- Ends the shoulder swing of a robot arm at 121° either way, by striking a urethane pad on a fixed column.
- Datum: shoulder axis, x along the link, z = 0 on the link's underside.
- The link is of cast aluminium A356. It has a straight channel 54 mm wide, open downward and centred on x, and M6 threads 14 deep at x = 62, y = ±33. A belt runs in the channel from z = 6.5 up.
- A round plate of 120 mm diameter fills the space about the axis from z = −10 to 0.
- A fixed cover lies below z = −14.
- At contact the pad's middle is about 65 mm out along the link and 42 mm to its side. The pad spans z = −11 to 39 and stands 4.8 mm proud. The link's own flank strikes it above z = 0.
- Design case: 60 J goes into one pad.
- One per robot, 300 a year.

60 J over 4.8 mm is 12.5 kN on average, or 25 kN at the end if the pad acts as a linear spring. This part meets about 10 of the pad's 50 mm, so I size it for 5 kN.

The screws should not take that in shear. A key 4 mm high fits the 54 mm channel and bears on its wall over 16.9 mm: 5,000 / (4 × 16.9) = 74 MPa.

One milled C45 bar, 10 mm thick, serves both directions. Its ends are rounded to 9 mm about the screws and reach y = ±42. The inner side is hollowed to a radius of 60.5 mm, which clears the round plate by 0.5 mm and leaves 10.5 mm of bar at the middle. Counterbores 6 mm deep bring the M6 heads level with the underside, so the 4 mm over the fixed cover stays free. The bar is blackened.

The model, in build123d:

```python
"""Stop dog."""

import math
from functools import cache
from build123d import *

FIT = 0.04
BASE_D = 120
BELT_WAY = 27
PLATE_T, DOG_AT, DOG_W, DOG_KEY_H = 10, (62, 33), 18, 4
CUT = Mode.SUBTRACT
CLEAR = {3: 3.4, 4: 4.5, 5: 5.5, 6: 6.6, 8: 9, 10: 11}
SINK = {3: 6.5, 4: 7.5, 5: 9, 6: 10.5}
DOWNWARD = (Align.CENTER, Align.CENTER, Align.MAX)


def both_sides(*points):
    return [(x, side * y) for x, y in points for side in (1, -1)]


def below(points, z):
    return [Pos(x, y, z) * Rot(180, 0, 0) for x, y in points]


def path(points, closed=False):
    """Lines through (x, y) or (x, y, radius) corners."""
    spots, runs = [Vector(p[0], p[1]) for p in points], []
    for i, point in enumerate(points):
        here = spots[i]
        if len(point) < 3:
            runs.append((here, None, here))
            continue
        back, ahead = (spots[i - 1] - here).normalized(), (spots[(i + 1) % len(spots)] - here).normalized()
        half = math.radians(back.get_angle(ahead)) / 2
        leg = point[2] / math.tan(half)
        runs.append((here + back * leg, here + (back + ahead).normalized() * (point[2] / math.sin(half) - point[2]), here + ahead * leg))
    edges = []
    for i, (start, middle, end) in enumerate(runs):
        if middle is not None:
            edges.append(Edge.make_three_point_arc(start, middle, end))
        following = runs[(i + 1) % len(runs)][0]
        if (closed or i < len(runs) - 1) and (following - end).length > 1e-6:
            edges.append(Edge.make_line(end, following))
    return edges


def polygon(points):
    return Face(Wire(path(points, closed=True)))


def oblong(x0, x1, y0, y1, r=0):
    return polygon([(x, y, r) if r else (x, y) for x, y in ((x0, y0), (x1, y0), (x1, y1), (x0, y1))])


def disc(d, x=0, y=0):
    return Face(Wire.make_circle(d / 2, Plane((x, y, 0))))


def wrap(wheels):
    """The outline round (x, y, radius) wheels, anticlockwise; a negative radius presses in from outside."""
    runs = []
    for (x0, y0, r0), (x1, y1, r1) in zip(wheels, wheels[1:] + wheels[:1]):
        angle = math.atan2(y1 - y0, x1 - x0) + math.asin((r0 - r1) / math.hypot(x1 - x0, y1 - y0))
        out = Vector(math.sin(angle), -math.cos(angle))
        runs.append((Vector(x0, y0) + out * r0, Vector(x1, y1) + out * r1))
    edges = []
    for (start, end), (following, _) in zip(runs, runs[1:] + runs[:1]):
        edges.append(Edge.make_line(start, end))
        if (following - end).length > 1e-6:
            edges.append(Edge.make_tangent_arc(end, end - start, following))
    return Face(Wire(edges))


def layer(sketch, start, end, mode=Mode.ADD, plane=Plane.XY):
    """Extrudes one outline, or several, between two levels."""
    faces = sketch if isinstance(sketch, list) else [sketch]
    extrude([plane.offset(start) * face for face in faces], amount=end - start, dir=plane.z_dir, mode=mode)


def bore(places, d, depth):
    with Locations(*places):
        Cylinder(d / 2, depth, align=DOWNWARD, mode=CUT)


def clear(places, m, depth, sunk=0):
    """A screw's clearance hole, with a counterbore if it is sunk."""
    bore(places, CLEAR[m], depth)
    if sunk:
        bore(places, SINK[m], sunk)


@cache
def make_stop_dog():
    with BuildPart() as dog:  # one bar for both ways, keyed into the belt way
        outline, key = wrap([(x, y, DOG_W / 2) for x, y in both_sides(DOG_AT)]), BELT_WAY - FIT / 2
        layer(outline, -PLATE_T, 0)
        layer(oblong(DOG_AT[0] - DOG_W / 2, DOG_AT[0] + DOG_W / 2, -key, key), 0, DOG_KEY_H)
        layer(disc(BASE_D + 1), -PLATE_T, DOG_KEY_H, CUT)
        clear(below(both_sides(DOG_AT), -PLATE_T), 6, PLATE_T, sunk=6)
    return dog.part


result = make_stop_dog()
```
